Each wheel of a delivery robot hangs on an arm that swings upward by 6° between stops. One design must serve all four corners. Datum: the pivot's axis, with x toward the wheel and y up.

- Pivot: a 12 mm pin in two flanged bushes, 14 mm outside, pressed in from either face.
- Stop: a second, fixed 12 mm pin at (0, 36). Both pins leave 14.4 mm between post and pin head, of which 2 mm go to washers or bush flanges.
- Axle: 16 mm, with flats 14 mm apart above and below, at (120, 0), drawn up by an M12 nut.
- Spring: at x = 85, 74 mm long as fitted, with a 3 mm seat at each end, under a plate at y = 150. It presses with 495 N as fitted, at the lower stop, and with about 900 N at the upper one. An M5 screw holds the lower seat.

A drive wheel carries up to 400 N, 47 mm to one side of the arm's middle. That is 120 arms a year, indoors.

The wheel stands beside the arm, so the arm is twisted as well as bent: 400 N × 47 mm = 19 N m. A flat steel plate of 12 mm takes that. Where it is lowest, 38 mm high, the twist gives about 13 MPa. Plate is also the same from both faces, so turning it over suits the other side of the robot. It is milled, because the bushes need a true 14 mm bore, then zinc plated.

The spring's length sets the tower: 150 - 74 - 6 = 70 mm above the pivot, 26 mm wide, with an M5 thread in its top.

The stops are the ends of a curved slot round the second pin. It is 12.6 mm wide so that the pin runs free, and its ends are drawn in by the play, so the swing is still 6°, or 12.5 mm at the wheel. With the wheel off the floor, the pin takes 495 × 85 / 36 = 1,170 N from the spring alone. The axle's hole has flats 14.3 mm apart, so the axle can't turn.

The model, in FreeCAD:

```python
"""Swing arm. Flat, with the pivot at the origin and the axle along x."""

import math
import FreeCAD as App
import Part
from FreeCAD import Vector

CORE = {2: 1.6, 2.5: 2.05, 3: 2.5, 4: 3.3, 5: 4.2, 6: 5, 8: 6.8}
SWING = 120
SWING_T = 12
SWING_ANGLE = 6
PIN_D = 12
STOP_Z = 36
STOP_SLOT = 12.6
SPRING_X = 85
SPRING_TOWER = 70


def polar(r, angle):
    return Vector(r * math.cos(math.radians(angle)), r * math.sin(math.radians(angle)), 0)


def outline(points, radii):
    """A polygon with a radius at each corner, as a face."""
    corners = [Vector(x, y, 0) for x, y in points]
    arcs = []
    for k, (p, r) in enumerate(zip(corners, radii)):
        a = (corners[k - 1] - p).normalize()
        b = (corners[(k + 1) % len(corners)] - p).normalize()
        half = a.getAngle(b) / 2
        t = r / math.tan(half)
        middle = p + (a + b).normalize() * (r / math.sin(half) - r)
        arcs.append((p + a * t, middle, p + b * t))
    edges = []
    for k, arc in enumerate(arcs):
        edges.append(Part.LineSegment(arcs[k - 1][2], arc[0]).toShape())
        edges.append(Part.Arc(*arc).toShape())
    return Part.Face(Part.Wire(edges))


def slot_arc(r, start, end, width):
    """A slot along an arc about the origin, with round ends, as a face."""
    inner, outer, middle = r - width / 2, r + width / 2, (start + end) / 2
    return Part.Face(Part.Wire([
        Part.Arc(polar(outer, start), polar(outer, middle), polar(outer, end)).toShape(),
        Part.Arc(polar(outer, end), polar(r, end) + polar(width / 2, end + 90), polar(inner, end)).toShape(),
        Part.Arc(polar(inner, end), polar(inner, middle), polar(inner, start)).toShape(),
        Part.Arc(polar(inner, start), polar(r, start) + polar(width / 2, start - 90), polar(outer, start)).toShape(),
    ]))


def drilled(shape, x, y, d, depth, core):
    """A blind tapped hole down along -y, with the drill's point, drilled three pitches deeper."""
    end = depth + 3 * (d - core)
    section = [(0, 0.5), (d / 2, 0.5), (d / 2, -depth), (core / 2, -depth), (core / 2, -end), (0, -end - 0.3 * core), (0, 0.5)]
    profile = Part.Face(Part.makePolygon([Vector(x + r, y + h, 0) for r, h in section]))
    return shape.cut(profile.revolve(Vector(x, y, 0), Vector(0, 1, 0), 360))


arm = outline([(-19, -18), (SWING + 19, -18), (SWING + 19, 18), (SPRING_X + 13, 30), (SPRING_X + 13, SPRING_TOWER), (SPRING_X - 13, SPRING_TOWER),
               (SPRING_X - 22, 20), (26, 20), (19, STOP_Z + 18), (-19, STOP_Z + 18)],
              [16, 16, 12, 12, 2, 2, 10, 8, 10, 10]).extrude(Vector(0, 0, SWING_T))

play = math.degrees((STOP_SLOT - PIN_D - 0.1) / 2 / STOP_Z)  # the slot is wider than the stop pin, so its ends are drawn in
slot = slot_arc(STOP_Z, 90 - SWING_ANGLE + play, 90 - play, STOP_SLOT).extrude(Vector(0, 0, SWING_T))
pivot = Part.makeCylinder(7, SWING_T)
# takes the flats of a 16 mm axle
axle = Part.makeCylinder(8.15, SWING_T, Vector(SWING, 0, 0))
axle = axle.common(Part.makeBox(20, 14.3, SWING_T, Vector(SWING - 10, -14.3 / 2, 0)))
for hole in (slot, pivot, axle):
    arm = arm.cut(hole)

arm = arm.translated(Vector(0, 0, -SWING_T / 2))
arm = drilled(arm, SPRING_X, SPRING_TOWER, 5, 11, CORE[5])

result = arm
Part.show(result)
```
